- Magnet body of a robot joint's power-off brake; also holds the rotor's rear bearing. Datum: the housing's rear face.
- Housing: Ø68 bore, 3 long, its rear edge chamfered 0.5, which clears the armature's tabs; M2 threads on Ø72 at 20, 105, 190, 272°; dowel at 315°.
- In front: bearing Ø44 × 5 from 12.4, then a 1 mm wave spring. Rotor bore Ø48 ends at 6, winding heads (inside Ø60.2) at 3.5. A Ø34.6 hub spins through.
- Coil Ø41.4 to 49 × 3.3. Ten springs, Ø3, give 14.3 N at 4.2 long. Pull needed: over 143 N.
- Armature Ø64 × 1.9, three 4 mm tabs to radius 34.2 at 95° and every 120°; disc 1.4; gap 0.2. Cover plate on six M2, Ø71, from 55°.
- Board posts, M2 on Ø72: 45, 80, 125, 165, 205, 285, 345°. Cap bore Ø77.
- Plug 10.4 × 3 at 145°, leads at 255°, radius 35.3.
- 100 °C; 1,500 yearly.

One piece has to conduct flux, centre a bearing and carry the board, so it is mild steel, turned, milled and nickel-plated. Bearing seat and pilot are cut in one chucking, pole face and rim in the other.

The shape fills what the motor leaves. A Ø47 nose enters the rotor's 48 bore, and a Ø59 back iron lies inside the winding heads. A 67.99 pilot centres the body in the housing.

The rim stands 3.5 above the pole face: 1.4 of disc, 1.9 of armature and 0.2 of gap. As both faces come from one holding, and armature and disc are ground, the gap comes out at 0.17 to 0.23 and no shims are needed. The coil's groove is 3.6 deep. A 0.5 step narrows the outer pole to Ø58.8, which raises the pull. Spring pockets 4 deep on Ø54 give 4.2 at the applied gap.

The rim, 3.4 thick, holds the threads. Slots of 4.15 guide the armature's tabs, and two outer notches pass plug and leads. The 35.4 bore clears the hub by 0.4.

CAD program (build123d, mm):

```python
"""Brake body. z = 0 is its front end, 12.4 in front of the housing's rear face; z runs to the rear, and angles count anticlockwise as seen from there."""

from math import cos, radians, sin
from build123d import *

BODY_D = 80
EDGE, LEAD, FINE = 0.3, 0.5, 0.2  # broken edge, lead-in, edge of a slim ring
PLAY = 0.04
SNUG = 0.01
CLEAR = {2: 2.2, 2.5: 2.7, 3: 3.4, 4: 4.2}
MOUTH = 0.3  # a hole's chamfer is so much wider than the hole
DOWEL_SLIP = 2.1


def at_angle(radius, angle, aside=0):
    """A point so far out along an angle, and so far to the left of that line."""
    a = radians(angle)
    return (radius * cos(a) - aside * sin(a), radius * sin(a) + aside * cos(a))


def on_circle(diameter, angles):
    return [at_angle(diameter / 2, a) for a in angles]


def evenly(count, start=0):
    return [start + k * 360 / count for k in range(count)]


REAR_PCD = 72
CAP_ANGLES = [45, 125, 205, 285]
CAP_SCREWS = on_circle(REAR_PCD, CAP_ANGLES)
BOARD_SCREWS = on_circle(REAR_PCD, [80, 165, 345])  # the first takes the push of the power plugs
MAGNET_SCREWS, MAGNET_DOWEL = on_circle(REAR_PCD, [20, 105, 190, 272]), on_circle(REAR_PCD, [315])  # hold and clock the brake body
ROTOR_BEARING = (35, 44, 5)  # 6707
WAVE_SPRING = (41.4, ROTOR_BEARING[1], 1)  # coiled to order; at its working height
BRIM_T = 2.5
RING_AT, RING_W = 13.5, 17.5
BRIM_AT = RING_AT + RING_W
HOUSING_AT = BRIM_AT + BRIM_T
HOUSING_L = 22.5
LIP_BORE = 68
PHASE_ANGLE = 145
LEAD_ANGLE = 255
NOTCH_R = 1.7
REAR_BEARING_AT, RIM_T, RIM_BORE, SKIRT_BORE = 43.6, 3.4, 65.2, 77  # the body's z = 0 is level with the bearing's front
RIM_END = HOUSING_AT + HOUSING_L + RIM_T
BRAKE_L, BRAKE_D, BRAKE_BORE, BRAKE_NOSE_D = RIM_END - REAR_BEARING_AT, SKIRT_BORE - 2 * PLAY, 35.4, 47
BACK_IRON_D, BACK_IRON_FROM, BRAKE_PILOT_FROM = 59, 6.9, 9.5
REAR_SEAT_D, REAR_SEAT_L = ROTOR_BEARING[1] + SNUG, ROTOR_BEARING[2] + WAVE_SPRING[2]  # the bearing floats here, on its spring
ARMATURE_T = 1.9
DISC_T = 1.4
BRAKE_GAP = 0.2
POLE_AT = BRAKE_L - DISC_T - ARMATURE_T - BRAKE_GAP
POLE_D, POLE_H, COIL_BORE, COIL_D, COIL_DEPTH, COIL_SLOT_W, COIL_SLOT_DEPTH = 58.8, 0.5, 41.2, 49.2, 3.6, 3.2, 1.5
BRAKE_SPRINGS = on_circle(54, evenly(10, LEAD_ANGLE + 18))
POCKET_D = 3.2
POCKET_DEPTH = 4
DISC_PLAY = 0.15
TAB_ANGLES = evenly(3, 95)
TAB_W = 4
TAB_SLOT_TO = 36.5
TAB_SLOT_W = TAB_W + DISC_PLAY
BRAKE_NOTCHES = [(PHASE_ANGLE, 13, 33.5), (LEAD_ANGLE, 6, 32)]  # angle, width, radius of its floor
BRAKE_ANGLES = evenly(6, 55)
BRAKE_SCREWS = on_circle(71, BRAKE_ANGLES)
BRAKE_BODY_OUT = [(BRAKE_NOSE_D, 0, EDGE), (BRAKE_NOSE_D, BACK_IRON_FROM), (BACK_IRON_D, BACK_IRON_FROM, EDGE), (BACK_IRON_D, BRAKE_PILOT_FROM),
                  (LIP_BORE - SNUG, BRAKE_PILOT_FROM, EDGE), (LIP_BORE - SNUG, BRAKE_L - RIM_T), (BRAKE_D, BRAKE_L - RIM_T, FINE), (BRAKE_D, BRAKE_L, EDGE)]
BRAKE_BODY_IN = [(REAR_SEAT_D, 0, LEAD), (REAR_SEAT_D, REAR_SEAT_L), (BRAKE_BORE, REAR_SEAT_L, FINE), (BRAKE_BORE, POLE_AT, FINE),
                 (RIM_BORE, POLE_AT), (RIM_BORE, BRAKE_L, EDGE)]
STANDOFF_MOUTH = 2.5


def section(outside, inside):
    """Half section of a turned piece."""
    corners = [*outside, *inside[::-1]]
    with BuildSketch(Plane.XZ) as sketch:
        with BuildLine():
            Polyline([(d / 2, z) for d, z, *_ in corners], close=True)
        make_face()
        for d, z, edge in [c for c in corners if len(c) == 3]:
            corner = sketch.vertices().sort_by_distance((d / 2, z, 0))[0]
            chamfer(corner, edge) if edge > 0 else fillet(corner, -edge)
    return sketch.sketch


def from_rear(points, z):
    return Locations(*[(x, y, z) for x, y in points])


def drilled(d, depth, mouth=None):
    """A hole with a chamfered mouth at each current location."""
    CounterSinkHole(d / 2, (mouth or d + MOUTH) / 2, depth, 90)


def face_groove(bore, outside, z0, z1):
    revolve(section([(outside, z0), (outside, z1)], [(bore, z0), (bore, z1)]), Axis.Z, mode=Mode.SUBTRACT)


def polar(angle, out, aside=0, z=0):
    return Rot(0, 0, angle) * Pos(out, aside, z)


def notches(places, r0, r1, z):
    """Round-cornered notches (angle, width) between two radii."""
    with BuildSketch(Plane.XY.offset(z)) as sketch:
        for angle, width in places:
            with Locations(polar(angle, (r0 + r1) / 2)):
                RectangleRounded(r1 - r0, width, NOTCH_R)
    return sketch.sketch


with BuildPart() as body:
    revolve(section(BRAKE_BODY_OUT, BRAKE_BODY_IN), Axis.Z)
    face_groove(COIL_BORE, COIL_D, POLE_AT - COIL_DEPTH, POLE_AT)
    face_groove(POLE_D, RIM_BORE, POLE_AT - POLE_H, POLE_AT)  # a narrow outer pole pulls harder
    with from_rear(BRAKE_SPRINGS, POLE_AT):
        drilled(POCKET_D, POCKET_DEPTH)
    for holes, d, mouth in ((CAP_SCREWS + BOARD_SCREWS, 2, STANDOFF_MOUTH), (BRAKE_SCREWS, 2, None), (MAGNET_SCREWS, CLEAR[2], None), (MAGNET_DOWEL, DOWEL_SLIP, None)):
        with from_rear(holes, BRAKE_L):
            drilled(d, RIM_T, mouth)
    extrude(notches([(a, TAB_SLOT_W) for a in TAB_ANGLES], POLE_D / 2, TAB_SLOT_TO, POLE_AT - POLE_H), RIM_T + 1, mode=Mode.SUBTRACT)
    for angle, width, floor in BRAKE_NOTCHES:
        extrude(notches([(angle, width)], floor, BODY_D / 2 + 5, 0), BRAKE_L, mode=Mode.SUBTRACT)
    with Locations(polar(LEAD_ANGLE, (COIL_BORE + COIL_D) / 4, z=POLE_AT - COIL_SLOT_DEPTH)):  # the coil's leads leave here
        Box(BODY_D / 4, COIL_SLOT_W, RIM_T, align=(Align.MIN, Align.CENTER, Align.MIN), mode=Mode.SUBTRACT)

result = body.part
```
